An arm carries one motor of a racing quadcopter, whose thrust lifts it with up to 17 N, and it should be light and take knocks before the motor does. With the motor axis as datum and x pointing outward, the motor, 28.4 mm across, stands on top on four M3 screws at (±5.66, ±5.66) mm, and a landing skid below sends a pilot 8.85 mm in diameter up through the arm, with a key 3.15 mm wide reaching to x = 6.1. The inner end is clamped between two plates from x = -76 inward by M3 screws at (-81.7, 4.0) and (-102.8, 1.4), and meets its neighbours along lines from the craft's centre at (-114, 0), at -37.9 and +52.1 degrees; a plug 11.5 mm wide is taped on top near x = -46, and 1,200 arms are needed a year.

Bending at the clamp decides the section: 17 N x 76 mm is 1.3 N m. I mill the arm from 7075-T6, 5 mm thick, and pocket it 4.2 mm deep from below. What remains is a 0.8 mm skin, two edge rails about 2.8 mm wide at the clamp that taper toward the motor, and a zigzag of 1.2 mm ribs between them. That section has about 92 mm⁴, so full thrust gives 43 MPa and lifts the motor about 0.4 mm. The closed upper face is a flat bed for the plug and its tape.

The root is a blunt point whose flanks lie on the two given lines. The arms then butt together and can't slew on their screws.

The motor pad is 31 mm across, 1.3 mm wider than the motor all round. A rounded tip reaches 22 mm from the axis, nearly 8 mm past the motor, and takes a knock from outside before the motor does. The pilot hole is 9 mm with a 3.3 mm keyway, which leaves 0.15 mm of play.

The model, in CadQuery:

```python
"""Arm."""

import math
import cadquery as cq

MOTOR_X, MOTOR_Y = 90, 70
ARM_ANGLE = math.degrees(math.atan2(MOTOR_Y, MOTOR_X))
ARM_REACH = math.hypot(MOTOR_X, MOTOR_Y)
ARM_T = 5
M3_CLEAR = 3.2
ROOT_PITCHES = (16, 46)  # inner and outer arm screws
MOUTH = 0.3
SKIN, POCKET_R, RIB_W, BOSS_R = 0.8, 1.7, 1.2, 3.4  # the pockets under the arm
ARM_ROOT_W, ARM_NECK_W, ARM_ROOT_R, NECK_R = 18.5, 17.5, 2, 20
PAD_R, TIP_R, TIP_OUT, TIP_SKEW = 15.5, 6.5, 15.5, 22
FOOT_PCD, FOOT_ANGLE = 16, 45  # the standard 16 mm motor foot
PILOT_HOLE, KEY_W, KEY_AT = 9, 3.3, 4.5  # the skid's keyed pilot passes through the arm into the motor base
ARM_RIM, ARM_RAIL, TRUSS_FROM, TRUSS_TO, TRUSS_BAYS = 1.4, 3, -79, -19, 4  # the rim widens to a rail toward the root
POCKET_DEPTH = ARM_T - SKIN


def polar(r, angle):
    return cq.Vector(r * math.cos(math.radians(angle)), r * math.sin(math.radians(angle)))


def on_arm(x, y):
    """A point given from the craft's centre, square to the craft, as measured from the motor axis along and across the arm."""
    return polar(math.hypot(x, y), math.degrees(math.atan2(y, x)) - ARM_ANGLE) - cq.Vector(ARM_REACH, 0)


FEET = [polar(FOOT_PCD / 2, FOOT_ANGLE + 90 * k) for k in range(4)]
ARM_HOLES = [on_arm(pitch / 2, pitch / 2) for pitch in ROOT_PITCHES]


def rib(a, b, width):
    """What a pocket cutter's centre keeps out of, to leave a rib from a to b."""
    a, b = cq.Vector(a), cq.Vector(b)
    span, d = b - a, width + 2 * POCKET_R
    return (
        cq.Workplane("XY")
        .pushPoints([(a + b) * 0.5])
        .slot2D(span.Length + d, d, math.degrees(math.atan2(span.y, span.x)))
        .extrude(POCKET_DEPTH)
    )


def collar(hole, width):
    """Likewise, to leave a collar round a hole at the origin."""
    return cq.Workplane("XY").circle(hole / 2 + width + POCKET_R).extrude(POCKET_DEPTH)


def pockets(plan, rim, ribs, holes):
    """What is milled from under a plate: all but its rim, its ribs and a boss round each hole."""
    reach = (
        plan.faces("<Z").wires().toPending()
        .offset2D(-rim - POCKET_R)
        .extrude(POCKET_DEPTH, combine=False)
    )
    for kept in ribs:
        reach = reach.cut(kept)
    for hole in holes:
        reach = reach.cut(cq.Workplane("XY").pushPoints([hole]).circle(BOSS_R + POCKET_R).extrude(POCKET_DEPTH))
    milled = cq.Workplane("XY")
    for room in reach.solids().vals():
        if room.Volume() / POCKET_DEPTH > POCKET_R:
            milled.add(
                cq.Workplane(room)
                .faces("<Z").wires().toPending()
                .offset2D(POCKET_R)
                .extrude(POCKET_DEPTH, combine=False)
            )
    return milled


def lead_ins(places, d, mouth=MOUTH):
    """The chamfers of holes in a plate's underside."""
    cone = cq.Solid.makeCone(d / 2 + mouth, d / 2 - 0.1, mouth + 0.1)
    return cq.Workplane("XY").pushPoints(places).eachpoint(lambda loc: cone.moved(loc), True)


def arm_plan():
    """The four roots butt together under the main plate, so none can slew"""
    half, apex, tip = ARM_ROOT_W / 2, on_arm(0, 0), polar(TIP_OUT, TIP_SKEW)
    heel, toe = on_arm(half / math.sin(math.radians(ARM_ANGLE)), 0), on_arm(0, half / math.cos(math.radians(ARM_ANGLE)))
    root = (
        cq.Workplane("XY")
        .polyline([apex, heel, (0, -ARM_NECK_W / 2), (0, ARM_NECK_W / 2), toe])
        .close()
        .extrude(ARM_T)
        .edges("|Z").edges("not >X")
        .fillet(ARM_ROOT_R)
    )

    # the pad and the tip, with straight runs tangent to both
    lean = math.degrees(math.acos((PAD_R - TIP_R) / TIP_OUT))
    a, b = polar(PAD_R, TIP_SKEW - lean), tip + polar(TIP_R, TIP_SKEW - lean)
    c, d = tip + polar(TIP_R, TIP_SKEW + lean), polar(PAD_R, TIP_SKEW + lean)
    pad = (
        cq.Workplane("XY")
        .moveTo(a.x, a.y)
        .lineTo(b.x, b.y)
        .threePointArc(polar(TIP_OUT + TIP_R, TIP_SKEW), c)
        .lineTo(d.x, d.y)
        .threePointArc(polar(-PAD_R, TIP_SKEW), a)
        .close()
        .extrude(ARM_T)
    )
    neck = cq.selectors.BoxSelector((-PAD_R + 1, -PAD_R, -1), (-PAD_R + 5, PAD_R, ARM_T + 1))
    return root.union(pad).edges("|Z").edges(neck).fillet(NECK_R)


def arm_pockets():
    """Two tapered rails with a zigzag of ribs between them, and a cross under the motor's feet."""
    edge, bay = ARM_ROOT_W / 2, (TRUSS_TO - TRUSS_FROM) / TRUSS_BAYS
    knots = [(TRUSS_FROM + k * bay, (-1) ** k * (edge - ARM_RIM)) for k in range(TRUSS_BAYS + 1)]
    ribs = [rib(a, b, RIB_W) for a, b in zip(knots, [*knots[1:], FEET[2]])]
    for s in (1, -1):
        ribs += [rib((TRUSS_FROM, s * edge), end, 2 * ARM_RAIL) for end in ((-ARM_REACH, s * (edge + 1)), (TRUSS_TO, s * (edge + 1)))]
    ribs += [rib(hole, (hole.x, -edge), RIB_W) for hole in ARM_HOLES]
    ribs += [rib((0, 0), (KEY_AT, 0), KEY_W + 2 * RIB_W), collar(PILOT_HOLE, RIB_W)]
    ribs += [rib(foot * 2, foot * -2, ARM_RIM) for foot in FEET[:2]]
    return pockets(arm_plan(), ARM_RIM, ribs, FEET + ARM_HOLES)


screws = cq.Workplane("XY").pushPoints(FEET + ARM_HOLES).circle(M3_CLEAR / 2).extrude(ARM_T)
pilot = cq.Workplane("XY").circle(PILOT_HOLE / 2).extrude(ARM_T)
key = cq.Workplane("XY").center(KEY_AT / 2, 0).slot2D(KEY_AT + KEY_W, KEY_W).extrude(ARM_T)

result = (
    arm_plan()
    .cut(arm_pockets())
    .cut(screws)
    .cut(pilot)
    .cut(key)
    .cut(lead_ins(FEET + ARM_HOLES, M3_CLEAR))
    .cut(lead_ins([(0, 0)], PILOT_HOLE))
)
```
